Four of these hold a robotic mower's outer shell on its chassis: the shell is pressed on blind at assembly, must stay on when the whole machine (75 N) hangs from one of them, and must come off again for repair. Each meets an upright steel stud; from the top of the stud's hexagon collar, 13 across flats, on which the part rests (mm), the stud is 8 across and 12.5 high, with a groove of 6.8 between 7 and 10. The shell offers two bosses at height 3, 13 either side of the stud, for 2.9 screws from below. It is damp there; 120,000 are needed a year.

The part must snap, hold and let go several times, which suits acetal: it is springy, slides on steel and takes up little water. At this number it is injection moulded.

A 3 mm plate fills the height between collar and bosses, so the shell's weight passes through the plate and not through the snap. Above it a sleeve is split by two crossing slots into four fingers, about 1.2 mm thick and 7 mm long. Their barbs close to 7.2 mm, so each finger moves out 0.4 mm to pass the 8 mm stud. A flat strip would be strained by 1.5 × 1.2 × 0.4 / 6.3² = 1.8 %, but each finger is a quarter of a ring, whose inner corners lie 1.09 mm from the neutral line and not 0.6. That strains its root by roughly 3 × 1.09 × 0.4 / 6.3² = 3.3 %.

Acetal bears about 6 % once, but only some 3.6 % when it is opened repeatedly. Barbs that close to 6.9 mm would hold more firmly, but strain the fingers a quarter too far: 3 × 1.09 × 0.55 / 6.3² = 4.5 %. The corners where the fingers meet the plate have a radius of 0.5 mm, as acetal is sensitive to notches. The slots run 0.6 mm into the plate, so that their rounded floors don't shorten the fingers.

The barbs have a 20° lead-in and a 55° shoulder, so pushing on is easier than pulling off. I estimate 29 N on and 102 N off, to be tested against the 75 N. A funnel at the mouth, 11 mm wide, finds the stud when nobody can see it.

The part in CadQuery (millimetres):

```python
"""Socket. Four fingers snap into the stud's groove with 29 N and, by their 55 degree shoulders, hold 102 N."""

import math
import cadquery as cq

WALL = 3
SLIGHT = 0.6
SHUT_OFF = 3.5  # the draft where one half of a mould shuts on the other
SMALL_CLEAR = 3.3
STUD_D = 8
STUD_COLLAR = (13, 3)
STUD_GROOVE = (6.8, 10, 13)
SOCKET_SCREWS, FINGER, FINGER_GAP = 13, 1.2, 1.6
FINGER_ROOT = 0.5  # rounds the corners at the fingers' roots, as acetal is sensitive to notches


def slope(length, angle):
    return abs(length) * math.tan(math.radians(angle))


def symmetric(half):
    """The whole polygon of a left half that is listed from the tail forward."""
    return [(x, -y) for x, y in half] + half[::-1]


def revolved(*points):
    """A half section (radius, height), revolved about z."""
    return cq.Workplane("XZ").polyline(points).close().revolve(360, (0, 0, 0), (0, 1, 0))


BARB_TIP = STUD_GROOVE[2] - STUD_COLLAR[1] - 0.5


def socket_bore():
    """Up to the barbs' tips: a funnel that finds the stud, the drafted bore, and a 20 degree lead-in."""
    r, tip = STUD_D / 2 + 0.1, STUD_GROOVE[0] / 2 + 0.2  # barbs that reach deeper would overstrain the fingers
    return [(r + 1.4, 0), (r + slope(BARB_TIP - 2.8, SHUT_OFF), 1), (r, BARB_TIP - 1.8), (tip, BARB_TIP - 0.4), (tip, BARB_TIP)]


r, top, floor = STUD_D / 2 + 0.1, BARB_TIP + 0.35, WALL - 0.6  # the slots' rounded floors lie in the plate, so the fingers keep their length
foot, wide = r + FINGER + 0.3, FINGER_GAP / 2 + 0.1
narrow = wide - slope(top - floor, SLIGHT)
slot = (
    cq.Workplane("XZ")
    .polyline([(-wide, top), (-narrow, floor), (narrow, floor), (wide, top)])
    .close()
    .extrude(STUD_D / 2 + 3, both=True)
    .edges("|Y")
    .edges("<Z")
    .fillet(FINGER_ROOT)
)

plate = (
    cq.Workplane("XY")
    .polyline(symmetric([(-SOCKET_SCREWS - 4.5, 4.5), (-3, 9.5), (3, 9.5), (SOCKET_SCREWS + 4.5, 4.5)]))
    .close()
    .extrude(WALL)
    .edges("|Z")
    .fillet(3.5)
)
fingers = revolved((0, WALL), (foot, WALL), (foot - slope(top - WALL, 2.5), top), (0, top))

result = (
    plate.union(fingers)
    .edges(cq.selectors.RadiusNthSelector(-1))  # the foot of the fingers
    .fillet(FINGER_ROOT)
    .cut(revolved((0, 0), *socket_bore(), (r, top), (0, top)))
    .cut(slot.rotate((0, 0, 0), (0, 0, 1), 45))
    .cut(slot.rotate((0, 0, 0), (0, 0, 1), -45))
    .faces("<Z")
    .workplane(origin=(0, 0, 0))
    .pushPoints([(SOCKET_SCREWS, 0), (-SOCKET_SCREWS, 0)])
    .hole(SMALL_CLEAR)
)
```
